At the end of a robot's forearm this housing carries the tilting hand and two crossing gear drives. Datum: the wrist centre, X forward, Y left, mm.

- Forearm: face at X −254, recess 136, 12 M12 on 174, dowel 8 at Y −87.
- Bearing holder, entering from behind: seat at X −190, pilot 78, four M6 on 92. Its body, 74 across, reaches X −51.
- Shaft housing on X: 55 across, from X 37 to 72. Its cap is 98 across, with four M5 on 78.
- Shaft housing on Y: 55 across, from Y 37, held against turning and sliding. A groove round it at Y 47, 51 across at its floor, takes a dog point of 4. The hand's bearing, 55 x 80 x 13, sits on this housing from Y 59 to 72, its inner ring against the casting.
- Tilt reducer: face at Y −50, pilot 100, eight M12 at radius 64, grouped above and below.
- The hand's cheeks sweep at Y −62 and Y 60. The bridge between them sweeps 102 from the Y axis, 130° up and down from straight ahead. Its inner face is 76 high, so at full tilt its edge comes to X −95, Z ±54, close over the neck.
- Tilt zero: a pin of 6 comes through the hand's cheek at Y −62 into this housing, at X −131, Z 0.
- Peak moment 2.5 kN m. Every gram loads the elbow.
- Grease inside, drained from below through an M8 x 1 plug; coolant mist outside.
- 1,200 a year.

Low weight and a cored interior both point to sand-cast A356. One core forms the crossing cavities, and the seats are machined from four sides.

The shape is a drum across the tilt axis, joined to a neck that widens to a 200 mm flange at the forearm. The cavity is 80 mm wide to clear the 74 mm bearing holder. The weakest place is the neck just behind the drum, about 100 outside and 80 inside. There 2.5 kN m gives about 43 MPa.

The left boss ends at Y 59, 1 mm short of the hand's cheek. A dog-point screw from above holds the housing on that side.

The cap's face at X 72 cuts the reducer's round seat short. A circular O-ring would run off it, so the groove is flattened at the front. The forearm joint has a round O-ring groove of its own. Twelve screws with washers clamp the flange, because bare heads would sink into the aluminium.

The model, in build123d:

```python
"""Wrist base."""

import math
from collections import namedtuple
from functools import cache
from build123d import *

FOREARM = 1225
STOCK = 3  # left on cast faces that are machined
DRAFT = 2
LEAD_IN = 0.8
MILLED_SLIP = 0.1
PITCHES = {3: 0.5, 4: 0.7, 5: 0.8, 6: 1, 8: 1.25, 10: 1.5, 12: 1.75, 14: 2, 16: 2, 20: 2.5}
CLEARANCE = {3: 3.4, 4: 4.5, 5: 5.5, 6: 6.6, 8: 9, 10: 11, 12: 13.5, 16: 17.5}
COUNTERBORE = {5: 10, 6: 11, 8: 15, 10: 18, 12: 20, 16: 26}
BACKLASH = 0.05
GROOVES = {3: (4, 2.3), 2: (2.65, 1.5)}  # width and depth by the O-ring's cord, which is squeezed by a quarter
WAYS = {"+X": (1, 0, 0), "-X": (-1, 0, 0), "+Y": (0, 1, 0), "-Y": (0, -1, 0), "+Z": (0, 0, 1), "-Z": (0, 0, -1)}
Facing = namedtuple("Facing", "out at d inner rise", defaults=(0, STOCK + 1))
Flat = namedtuple("Flat", "out at size rise", defaults=(STOCK + 1,))
Boring = namedtuple("Boring", "out at d depth rough", defaults=(2 * STOCK,))  # rough: how much smaller it comes
Spigot = namedtuple("Spigot", "out at d height")
Drilled = namedtuple("Drilled", "out points d depth sink sink_d", defaults=(0, 0))
Tapped = namedtuple("Tapped", "out points d depth through fine spare", defaults=(False, None, 3))  # fine: the pitch, if not coarse; spare: pitches drilled deeper
Reamed = namedtuple("Reamed", "out points d depth")
Channel = namedtuple("Channel", "out at path cord", defaults=(3,))  # for an O-ring that is laid along the rim of the sketch path()
Gear = namedtuple("Gear", "module teeth z0 z1 angle backlash", defaults=(20, BACKLASH))
Ring = namedtuple("Ring", "bore cord")  # O-ring


def facing(out, at=(0, 0, 0)):
    """The plane through a point whose normal is the named way."""
    return Plane(origin=at, x_dir=(0, 1, 0) if out[1] == "X" else (1, 0, 0), z_dir=WAYS[out])


def along(out, at=(0, 0, 0), spin=0):
    """The place of a round piece whose own Z points the named way."""
    return Location(facing(out, at)) * Rot(0, 0, spin)


def polar(radius, angle):
    return radius * math.cos(math.radians(angle)), radius * math.sin(math.radians(angle))


def spots(out, at, places):
    """Points of the face through at, from their places on it."""
    return tuple(tuple(facing(out, at).from_local_coords(place)) for place in places)


def circle(out, at, d, count, start=0):
    return spots(out, at, [polar(d / 2, start + 360 * k / count) for k in range(count)])


def corners(width, height):
    return [(u * width / 2, v * height / 2) for u, v in ((1, 1), (-1, 1), (-1, -1), (1, -1))]


def shifted(points, out, distance):
    return tuple(tuple(Vector(point) + Vector(WAYS[out]) * distance) for point in points)


def passing(tapped, thickness, sink=0):
    """The clearance holes, through that thickness, for screws that go into these tapped holes."""
    return Drilled(tapped.out, shifted(tapped.points, tapped.out, thickness), CLEARANCE[tapped.d], thickness, sink, COUNTERBORE.get(tapped.d, 0))


def moved(holes, place):
    """The same holes, seen from the piece that stands at this place."""
    back = place.inverse()
    way = (back * Pos(WAYS[holes.out])).position - back.position
    out = max(WAYS, key=lambda name: way.dot(Vector(WAYS[name])))
    return holes._replace(out=out, points=tuple(tuple((back * Pos(point)).position) for point in holes.points))


def outline(points, plane=Plane.XY):
    """A sketch through corners (u, v) or (u, v, radius)."""
    with BuildSketch(plane) as sketch:
        Polygon(*[point[:2] for point in points], align=None)
        for point in points:
            if len(point) > 2 and point[2]:
                fillet(sketch.vertices().sort_by_distance((*point[:2], 0))[0], point[2])
    return sketch.sketch


def turned(profile, plane=Plane.XY, mode=Mode.ADD, arc=360):
    """Revolves corners (radius, height) or (radius, height, fillet) about the plane's normal."""
    section = outline(profile, Plane(plane.origin, plane.x_dir, plane.x_dir.cross(plane.z_dir)))
    revolve(section, Axis(plane.origin, plane.z_dir), arc, mode=mode)


def sleeve(inner, outer, z0, z1, edge=0):
    """The profile of a ring between two diameters, its outer edges chamfered."""
    rim = [(outer / 2 - edge, z0), (outer / 2, z0 + edge), (outer / 2, z1 - edge), (outer / 2 - edge, z1)] if edge else [(outer / 2, z0), (outer / 2, z1)]
    return [(inner / 2, z0), *rim, (inner / 2, z1)]


def raised(sketch, height, taper=DRAFT, mode=Mode.ADD):
    """Extrudes a sketch along its normal, with draft."""
    extrude(sketch, height, taper=taper, mode=mode)


def pitch_of(taps):
    return taps.fine or PITCHES[taps.d]


def tap_drill(taps):
    return round(taps.d - pitch_of(taps) + 0.01, 1)


def hole_profile(cut):
    if isinstance(cut, Tapped):
        core, floor = tap_drill(cut) / 2, -cut.depth - cut.spare * pitch_of(cut)
        tip = [(0, -cut.depth)] if cut.through else [(core, -cut.depth), (core, floor), (0, floor - 0.36 * core)]
        return [(0, 0), (cut.d / 2, 0), (cut.d / 2, -cut.depth), *tip]
    if getattr(cut, "sink", 0):
        return [(0, 0), (cut.sink_d / 2, 0), (cut.sink_d / 2, -cut.sink), (cut.d / 2, -cut.sink), (cut.d / 2, -cut.depth), (0, -cut.depth)]
    return sleeve(0, cut.d, -cut.depth, 0)


def cutter(cut):
    """The solids that a machined feature takes away."""
    with BuildPart() as tool:
        if isinstance(cut, Facing):
            turned(sleeve(cut.inner, cut.d, 0, cut.rise))
        elif isinstance(cut, Flat):
            raised(outline([(*corner, 10) for corner in corners(*cut.size)]), cut.rise, 0)
        elif isinstance(cut, Boring):
            turned([(0, 0), (cut.d / 2 + LEAD_IN, 0), (cut.d / 2, -LEAD_IN), (cut.d / 2, -cut.depth), (0, -cut.depth)])
        elif isinstance(cut, Spigot):
            r, h = cut.d / 2, cut.height
            turned([(r, 0), (r + STOCK + 2, 0), (r + STOCK + 2, h), (r - LEAD_IN, h), (r, h - LEAD_IN)])
        elif isinstance(cut, Channel):
            width, depth = GROOVES[cut.cord]
            rim = cut.path().face().outer_wire()
            extrude(Face(rim.offset_2d(width / 2), [rim.offset_2d(-width / 2)]), depth, dir=(0, 0, -1))
        else:
            turned(hole_profile(cut))
    return [along(cut.out, point) * tool.part.solid() for point in (cut.points if hasattr(cut, "points") else [cut.at])]


def machine(*cuts):
    """Takes machined features out of the part in hand: faces, then seats, then holes."""
    for kinds in ((Facing, Flat), (Boring, Spigot, Channel), (Drilled, Tapped, Reamed)):
        if solids := [solid for cut in cuts if isinstance(cut, kinds) for solid in cutter(cut)]:
            add(solids, mode=Mode.SUBTRACT)


SET_SCREW = 6
GREASE_THREAD = 8
GREASE_PITCH = 1


def grease_port(out, at, wall):
    """For a nipple or a drain plug. Each axis has its nipple on one side of the reducer and its drain on the other, so that fresh grease drives the old out."""
    return Tapped(out, (at,), GREASE_THREAD, wall, True, GREASE_PITCH)


def zero_hole(out, at, depth):
    """With an axis at its zero, a pin of 6 passes through such a hole in one link into that of the next, and the encoder is set"""
    return Reamed(out, (at,), 6, depth)


def casting(blank, room, cuts):
    """A casting as it leaves the machines: its blank, less its cored room, less what is machined."""
    with BuildPart() as piece:
        add(blank)
        if room:
            add(room, mode=Mode.SUBTRACT)
        machine(*cuts)
    return piece.part


WRIST_JOINT, WRIST_PILOT = 254, 136  # back from the wrist's centre
FOREARM_END = FOREARM - WRIST_JOINT
WRIST_TAPS = Tapped("+X", circle("+X", (FOREARM_END, 0, 0), 174, 12, 15), 12, 26, spare=1.6)
WRIST_DOWEL = Reamed("+X", ((FOREARM_END, -87, 0),), 8, 12)
HOUSING = 55
HOUSING_FRONT = 37
HOUSING_SEAT = 72
DOG_AT = 47
DOG_FLOOR = 25.5
HOLDER_PILOT = 78
HOLDER_SEAT = 190
WRIST_RING = Ring(146, 3)
WRIST_FLANGE, WRIST_FLANGE_THICK = 200, 20
B_SEAT = -50
B_PILOT = 100
RIGHT_INNER = 60
CROSS_GEAR, IDLER_GEAR = Gear(2, 24, 84, 100), Gear(2, 45, 84, 100)
IDLER_X = CROSS_GEAR.module * (CROSS_GEAR.teeth + IDLER_GEAR.teeth) / 2
CROSS_X = 2 * IDLER_X
NOSE = 98
HOLDER_TAPS = Tapped("-X", circle("-X", (-HOLDER_SEAT, 0, 0), 92, 4, 45), 6, 12)
WRIST_HOLES = moved(passing(WRIST_TAPS, WRIST_FLANGE_THICK), Pos(FOREARM, 0, 0))
WRIST_SEAT = Facing("+X", (WRIST_FLANGE_THICK - WRIST_JOINT, 0, 0), WRIST_FLANGE + 8, 149, 6)  # for the washers
WRIST_DOWEL_HOLE = Reamed("-X", ((-WRIST_JOINT, *WRIST_DOWEL.points[0][1:]),), WRIST_DOWEL.d + 0.02, WRIST_FLANGE_THICK + 2)
B_CARRIER_TAPS = Tapped("-Y", spots("-Y", (0, B_SEAT, 0), [polar(64, side + 27 * k) for side in (90, 270) for k in (-1.5, -0.5, 0.5, 1.5)]), 12, 27, spare=1.6)
B_DRAIN, B_ZERO_X = grease_port("-Z", (0, 0, -74.5), 30), -131
NOSE_TAPS = Tapped("+X", circle("+X", (HOUSING_SEAT, 0, 0), 78, 4, 45), 5, 10)
SIDE_BOSS = RIGHT_INNER - 1
DOG_TAPS = [Tapped("+Z", ((x, DOG_AT, top),), SET_SCREW, top - DOG_FLOOR, True) for x, top in ((0, 68), (CROSS_X, 63))]  # in the wrist base, in the tilting body
WRIST_GROOVE = Facing("-X", (GROOVES[3][1] - WRIST_JOINT, 0, 0), WRIST_RING.bore + 3 + GROOVES[3][0], WRIST_RING.bore + 3 - GROOVES[3][0], GROOVES[3][1] + 0.1)
B_SEAL_RADIUS, B_SEAL_FRONT = 75, HOUSING_SEAT - 7


def carrier_seal_outline():
    """Round the B carrier's screws, and flattened behind the nose cap's face, which cuts the seat short."""
    with BuildSketch() as sketch:
        Circle(B_SEAL_RADIUS)
        split(bisect_by=facing("+X", (B_SEAL_FRONT, 0, 0)), keep=Keep.BOTTOM)
        fillet(sketch.vertices().group_by(Axis.X)[-1], 20)
    return sketch.sketch


CARRIER_CHANNEL = Channel("-Y", (0, B_SEAT, 0), carrier_seal_outline)
WRIST_BASE_CUTS = [
    Facing("-X", (-WRIST_JOINT, 0, 0), WRIST_FLANGE + 8, WRIST_PILOT), WRIST_GROOVE, Spigot("-X", (-WRIST_JOINT, 0, 0), WRIST_PILOT - MILLED_SLIP, 6),
    Facing("-X", (-HOLDER_SEAT, 0, 0), 108, HOLDER_PILOT - 12), Boring("-X", (-HOLDER_SEAT, 0, 0), HOLDER_PILOT, 27), HOLDER_TAPS, WRIST_HOLES, WRIST_DOWEL_HOLE,
    Flat("+X", (HOUSING_SEAT, 0, 0), (116, 144)), Boring("+X", (HOUSING_SEAT, 0, 0), HOUSING, HOUSING_SEAT - HOUSING_FRONT + 4), NOSE_TAPS,
    Facing("-Y", (0, B_SEAT, 0), 204, B_PILOT - 12), Boring("-Y", (0, B_SEAT, 0), B_PILOT, 7, 10), CARRIER_CHANNEL, B_CARRIER_TAPS,
    Facing("+Y", (0, SIDE_BOSS, 0), 74), Boring("+Y", (0, SIDE_BOSS, 0), HOUSING, SIDE_BOSS - HOUSING_FRONT + 4), zero_hole("-Y", (B_ZERO_X, -57, 0), 11), DOG_TAPS[0], B_DRAIN]


@cache
def wrist_base_blank():
    back, seat = -WRIST_JOINT - STOCK, B_SEAT - STOCK
    with BuildPart() as base:
        turned([(0, seat), (98, seat), (97, B_SEAT + 12, 6), (76, B_SEAT + 26, 20), (70, SIDE_BOSS - 5, 22), (34, SIDE_BOSS - 5), (32, SIDE_BOSS + STOCK), (0, SIDE_BOSS + STOCK)], facing("+Y"))
        turned([(0, back - 3), (WRIST_PILOT / 2 + STOCK, back - 3), (WRIST_PILOT / 2 + STOCK, back), (WRIST_FLANGE / 2, back), (WRIST_FLANGE / 2, WRIST_FLANGE_THICK + 2 - WRIST_JOINT, 2), (73, WRIST_FLANGE_THICK + 2 - WRIST_JOINT, 3), (72, -188, 60),
                (56, -132, 80), (50, -88, 100), (NOSE / 2 + 1, 30), (NOSE / 2, HOUSING_SEAT + STOCK), (0, HOUSING_SEAT + STOCK)], facing("+X"))
        x, y, top = DOG_TAPS[0].points[0]
        turned([(0, top - 30), (8, top - 30), (6.5, top), (0, top)], Plane((x, y, 0)))  # a boss for the set screw
        split(bisect_by=facing("+X", (HOUSING_SEAT + STOCK, 0, 0)), keep=Keep.BOTTOM)
    return base.part


@cache
def wrist_base_room():
    pilot, small = HOLDER_PILOT / 2 - STOCK, HOUSING / 2 - STOCK
    with BuildPart() as room:
        turned([(0, -WRIST_JOINT - 50), (57, -WRIST_JOINT - 50), (55, -HOLDER_SEAT - STOCK), (pilot, -HOLDER_SEAT - STOCK), (pilot, 26 - HOLDER_SEAT), (40, 26 - HOLDER_SEAT), (40, -10), (small, 0), (small, HOUSING_SEAT + 40), (0, HOUSING_SEAT + 40)], facing("+X"))
        turned([(0, B_SEAT - 40), (45, B_SEAT - 40), (45, 41, 4), (small, 41), (small, SIDE_BOSS + 35), (0, SIDE_BOSS + 35)], facing("+Y"))
    return room.part


@cache
def make_wrist_base():
    return casting(wrist_base_blank(), wrist_base_room(), [*WRIST_BASE_CUTS, WRIST_SEAT])


result = make_wrist_base()
```
